A trailing wheel under a robotic mower runs on two ball bearings with 6 mm bores, their middles 9.5 mm either side of the wheel's centre. I need the pin that carries it, 20,000 a year.

The pin passes through both legs of a plastic fork. The legs are 4 mm thick, with 27.2 mm between them and 35.2 mm over their outer faces; their holes are 6.1 mm. The pin must not work its way out, yet has to come out in service with simple tools. Neither end may stand more than 5 mm outside the fork.

The worst load is 66 N on the wheel, when the mower is set down tail first. The pin sits in wet grass and soil for years.

Each bearing passes on 33 N, 6.1 mm from the middle of the nearer leg. That bends the pin with 201 N mm, or about 10 MPa at 6 mm diameter, so strength is no issue and rust decides: stainless 304.

The shank is 5.97 mm, which slides through the bearings by hand. One end has a head, 10 mm across and 2 mm thick, upset in one blow from wire. The other has a groove, 5 mm in diameter and 0.75 mm wide, for a standard retaining clip that a screwdriver removes. The groove is rolled, so the pin needs no turning.

From head to groove it measures 35.5 mm. That leaves 0.3 mm over the fork, so the legs aren't clamped. Beyond the groove 2 mm of shank remain to back up the clip, and the end is chamfered to enter the bearings.

The part in CadQuery (millimetres):

```python
"""Caster axle."""

import cadquery as cq

FORK_GAP = 27.2
FORK_T = 4
AXLE_D, AXLE_HEAD, AXLE_GROOVE = 5.97, (10, 2), (5, 0.75)
AXLE_GRIP = FORK_GAP + 2 * FORK_T + 0.3


def axle_profile():
    """z = 0 under the head."""
    (head, head_h), (groove, groove_w), r = AXLE_HEAD, AXLE_GROOVE, AXLE_D / 2
    end = -AXLE_GRIP - groove_w - 2
    return [(0, end), (r - 0.5, end), (r, end + 0.5), (r, -AXLE_GRIP - groove_w), (groove / 2, -AXLE_GRIP - groove_w), (groove / 2, -AXLE_GRIP), (r, -AXLE_GRIP), (r, 0),
            (head / 2, 0), (head / 2, head_h - 0.5), (head / 2 - 0.5, head_h), (0, head_h)]


result = cq.Workplane("XZ").polyline(axle_profile()).close().revolve(360, (0, 0), (0, 1))
```
